Forklift mast rollers take load fore and aft only. Something must take the side thrust where each roller's stub axle faces the web of a steel mast channel.

1. The stub's end has a bore of 20 mm, 16 mm deep. From that end to the web is 7 mm.
2. A shim ring, 20 × 28 × 1 mm, goes under the piece to set the play. Nominal play to the web is 0.45 mm.
3. Side thrust is up to 6 kN, sliding along the web at 100 mm/s.
4. The channel costs far more than this piece, so this piece must wear first.
5. It must stay in place without screws, as there is no room for a head.
6. Ten to a truck, 200 a year.

Brass slides on steel without scoring it and is the softer of the two, so the plug wears and the channel lasts. C360 also turns quickly from bar, which suits 200 a year.

The head's height is what the gap leaves: 7 − 1 − 0.45 = 5.55 mm. Its diameter is 36 mm, more than the shim's 28, so the ring is fully covered. The rim is bevelled to a 33 mm face so that it doesn't scrape. That face has 855 mm², and 6 kN presses on it with 7.0 N/mm².

A shank of 20.04 mm is pressed into the 20 mm bore and holds without a screw. It is 12 mm long, so it never touches the bottom of the 16 mm hole, and the head always seats on the shim.

The model, in FreeCAD:

```python
"""Thrust plug. Bears on the channel's web."""

import FreeCAD as App
import Part
from FreeCAD import Vector

CHANNEL = (160, 65, 18)
NEST = 75
STUB_END = 50
PLUG_D, PLUG_SHIM, SIDE_PLAY = 20, 1, 0.45  # the shims set the play


def lathe(profile):
    """Revolves corners (diameter, z) about z."""
    points = [Vector(d / 2, 0, z) for d, z in profile]
    section = Part.Face(Part.makePolygon(points + points[:1]))
    return section.revolve(Vector(0, 0, 0), Vector(0, 0, 1), 360)


head, shank = NEST - CHANNEL[2] - STUB_END - PLUG_SHIM - SIDE_PLAY, PLUG_D + 0.04
plug = lathe([(0, -12), (shank - 2, -12), (shank, -11), (shank, 0), (36, 0), (36, head - 1.5), (33, head), (0, head)])

result = plug
Part.show(result)
```
